Under a lander's deck, a worm gearmotor turns the arm's vertical spindle through a gear pair. One part is to hold the motor and an angle sensor's bracket to the spindle housing.

Datum: the spindle's axis, on the housing's lower face.

- Housing: Ø44, with three M3 threads on a 38 mm circle. A Ø23 boss turns in its middle and passes down through the plate.
- Gears, below the plate: 68 and 17 teeth, module 1. The large gear's teeth lie 5.5 to 13 mm below the datum, the small one's 4.5 to 14 mm.
- Motor: 166 g, face 46 x 32 mm, Ø6 shaft 15 mm from one end. Four M3 threads lie 9 mm to either side of the shaft, at 9 mm toward that end and 24 mm away from it.
- Sensor bracket: two M3 screws 16 mm apart, 62 mm from the axis, square to the motor's direction.
- Tooth force: up to 235 N.
- One a year.

The plate's main task is the gears' centre distance: (68 + 17) / 2 = 42.5 mm. Holes for housing and motor are cut in one laser pass, so no fitting is needed, and the play in the Ø3.4 holes is enough to set the backlash.

The motor lies on the upper face beside the housing, with 42.5 − 15 − 22 = 5.5 mm between them. Only its shaft passes down, through a Ø9 hole, so both gears hang free below. The large one turns 5.5 − 3 = 2.5 mm under the plate and passes beneath the housing's three screws and the motor's nearer two. These need button heads, 1.65 mm high; a cap screw's 3 mm head would foul the gear. A Ø27 hole clears the turning boss by 2 mm.

The outline is an L: one leg under the motor, the other out to the sensor bracket. The tooth force runs parallel to the plate, about 8 mm below its middle, and in that direction 3 mm of 5052-H32 is very stiff. The thickness also gives the bracket's two M3 threads six turns, so its screws go in from below without nuts.

The model, in CadQuery:

```python
"""Slew plate. Its lower face lies on z = 0; the brief's datum is on its upper face, at z = 3."""

from math import cos, radians, sin
import cadquery as cq

CLEAR = {2: 2.4, 2.5: 2.9, 3: 3.4, 4: 4.5, 5: 5.5, 6: 6.6, 8: 9}
CAN_PCD = 38
CAN_PASS = 27
WORM_HOLES = [(x, y) for x in (-9, 24) for y in (-9, 9)]
SLEW_PLATE_T = 3
SLEW_CENTRES = 42.5
POT_SCREWS = ((62, -8), (62, 8))


def polar(r, angle):
    return (r * cos(radians(angle)), r * sin(radians(angle)))


def circle_of(pcd, count, start=0):
    return [polar(pcd / 2, start + 360 * k / count) for k in range(count)]


WORM_POINTS = [(y, SLEW_CENTRES + x) for x, y in WORM_HOLES]

plate = (
    cq.Workplane("XY")
    .polyline([(-25, -25), (72, -25), (72, 20), (20, 20), (20, SLEW_CENTRES + 32), (-25, SLEW_CENTRES + 32)])
    .close()
    .extrude(SLEW_PLATE_T)
    .edges("|Z exc (<X and <Y)")
    .fillet(6)
    .edges("|Z and <X and <Y")
    .fillet(12)
)

result = (
    plate.faces(">Z")
    .workplane(origin=(0, 0, SLEW_PLATE_T))
    .pushPoints([(0, 0)])
    .hole(CAN_PASS)
    .pushPoints([(0, SLEW_CENTRES)])
    .hole(9)
    .pushPoints(circle_of(CAN_PCD, 3) + WORM_POINTS)
    .hole(CLEAR[3])
    .pushPoints(POT_SCREWS)
    .hole(3)
)
```
